- Holds one floor sensor and two end-of-track switches under a rail cart. Datum: x from the sensor's axis, z from the floor.
- Fixed to an upright beam face that starts at z = 178 and ends at z = 278.
- Sensor, 40 mm wide, on the beam's side of the part: two M4 screws at x = 0, z = 50 and 75. Its lower face is at z = 35, and the part may not hang lower.
- Switches, 40 mm wide, centred at x = 55 and 125, on the side away from the beam, since they reach up past its lower edge. Each has two M5 screws, 15 mm to either side, at z = 115, and must be set 5 mm up or down.
- Room for the switch levers to swing back under the beam: from x = 35 outward, below z = 99.
- Loads: lever forces of a few newtons; splashes and grit.
- Ten needed yearly.

One flat plate holds all three devices: the sensor on the face toward the beam, under it, and the switches on the outer face, where they clear the beam. It is 4 mm S235, laser cut, welded to the beam and painted with the frame. It runs up to z = 240, which gives a 62 mm lap on the beam.

The full width is 190 mm, but only a 65 mm wide tail goes down to z = 35, for the sensor. The rest is cut away below z = 101, so the levers can swing past. The notch has a 6 mm inner radius.

The sensor has plain 4.5 mm holes, because its height is fixed. The switches have upright slots, 15.5 × 5.5 mm, which give an M5 screw the 5 mm of setting each way. Below the slots 6 mm of plate remains, enough for forces of a few newtons.

The model, in build123d:

```python
"""Switch plate. Carries the floor sensor and both limit switches. The sensor's axis is at x = 245, y is the height over the floor, and the face at z = 4 lies on the beam."""

from build123d import *

CUT = Mode.SUBTRACT
CAM_X = -245
MARKER_X = -365
SENSOR_PLATE, SENSOR_Z = (190, 205, 4), 35  # the plate's width, height and thickness; the height of the sensor's lower face over the floor
LIMIT_XS = (300, 370)
LIMIT_Z = 90
LIMIT_SCREWS, LIMIT_SLOT, SWITCH_NOTCH = [(-15, 25), (15, 25)], (15.5, 5.5), (275, 101)  # set 5 up or down; the plate's corner over the levers
SENSOR_PLATE_X, SENSOR_PLATE_Z = (MARKER_X + CAM_X) / 2, SENSOR_Z + SENSOR_PLATE[1] / 2
SENSOR_SCREW_ZS = (15, 40)

w, h, t = SENSOR_PLATE
with BuildPart() as plate:
    with BuildSketch():
        with Locations((-SENSOR_PLATE_X, SENSOR_PLATE_Z)):
            RectangleRounded(w, h, 6)
        with Locations(SWITCH_NOTCH):
            RectangleRounded(w, h, 6, align=(Align.MIN, Align.MAX), mode=CUT)
        with Locations(*[(-CAM_X, SENSOR_Z + z) for z in SENSOR_SCREW_ZS]):
            Circle(2.25, mode=CUT)
        with Locations(*[(x + dx, LIMIT_Z + dz) for x in LIMIT_XS for dx, dz in LIMIT_SCREWS]):
            SlotOverall(*LIMIT_SLOT, rotation=90, mode=CUT)
    extrude(amount=t)

result = plate.part
```
